This hub joins the steering arm to the stem of a robot motorcycle. Heights are in mm above the upper bearing's inner ring, whose face is 4 inside and 5.2 outside; the bearing's shield beyond it must not be touched.

The stem is 3.99 across and ends at 7.8. Above 0.8 it has two flats, 1.5 from its axis, facing rearward at 30° and 150° from the bike's left. It can slide 0.2 along its axis, and your hub must take up that play.

The arm is a flat plate from 5.3 to 8.3, with a 9.3 hole and four 2.4 holes on a 15 circle, at the front, rear, left and right; its M2 screws come from above. A second plate lies over it at 12.3, and the screw heads, 1.6 high, must fit under it.

Torque is up to 0.18 N m, both ways. The technician will take it off for repairs. We make 200 bikes a year.

Taking up the play settles how the hub is held: it is laid on the inner ring and then locked wherever it comes to rest. Two M3 set screws at a height of 3 mm do that, one on each flat.

Between the 4 mm bore and the 9 mm barrel the wall is 2.5 mm, so each thread has only five turns. Steel keeps them sound through repeated repairs. The grade is free-cutting, turned with a reamed bore and nickel plated against rust. The bore must measure 4 H7 after plating: 0.005 mm of nickel on its wall would take up the whole 0.01 mm between it and the stem.

The nose is 5.2 mm across at the ring and widens over 0.4 mm, so it never touches the shield.

Above the barrel, a flange 20 mm across and 2 mm thick lies on the arm's plate and takes its four screws. Its top is at 10.3 mm. With the heads that makes 11.9 mm, 0.4 mm under the second plate.

The part in CadQuery (millimetres):

```python
"""Steering hub. Its nose is laid on the upper bearing's inner ring, which takes up the end play; two set screws then lock it on the stem's flats. Origin: the nose."""

import cadquery as cq

M2_CLEAR = 2.4
EDGE = 0.3  # chamfer on turned edges
HEAD_BEARING = dict(bore=4, d=9, w=4, flange_d=10.3, flange_t=1)  # F684ZZ
HEAD_BOTTOM = 43.7
HEAD_H = 15.5
UPPER_BEARING_H = HEAD_BOTTOM + HEAD_H + HEAD_BEARING["flange_t"]
RING_FACE_D = 5.2
ARM_H = 65.5
ARM_T = 3
STEER_HUB_D, STEER_FLANGE_D, STEER_FLANGE_T, STEER_PCD = 9, 20, 2, 15
STEER_NOSE_L, STEER_BORE, STEER_SET_Z, STEER_SET_TURNS = 0.4, HEAD_BEARING["bore"], 3, (30, 150)
STEER_HUB_L = ARM_H + ARM_T - UPPER_BEARING_H


def turned(*profile):
    """A half section (radius, z), ready to be revolved about z."""
    return cq.Workplane("XZ").polyline(profile).close()


top, r, flange = STEER_HUB_L + STEER_FLANGE_T, STEER_HUB_D / 2, STEER_FLANGE_D / 2
hub = (
    turned((STEER_BORE / 2, 0), (RING_FACE_D / 2, 0), (RING_FACE_D / 2 + STEER_NOSE_L, STEER_NOSE_L), (r - EDGE, STEER_NOSE_L), (r, STEER_NOSE_L + EDGE),
           (r, STEER_HUB_L), (flange, STEER_HUB_L), (flange, top - EDGE), (flange - EDGE, top), (STEER_BORE / 2, top))
    .revolve(360, (0, 0), (0, 1))
    .faces(">Z").workplane(origin=(0, 0, top))
    .polarArray(STEER_PCD / 2, 0, 360, 4)
    .hole(M2_CLEAR, STEER_FLANGE_T)
)
set_hole = cq.Workplane("YZ", origin=(0, 0, STEER_SET_Z)).circle(1.5).extrude(r)
for turn in STEER_SET_TURNS:  # two M3 set screws
    hub = hub.cut(set_hole.rotate((0, 0, 0), (0, 0, 1), turn))

result = hub
```
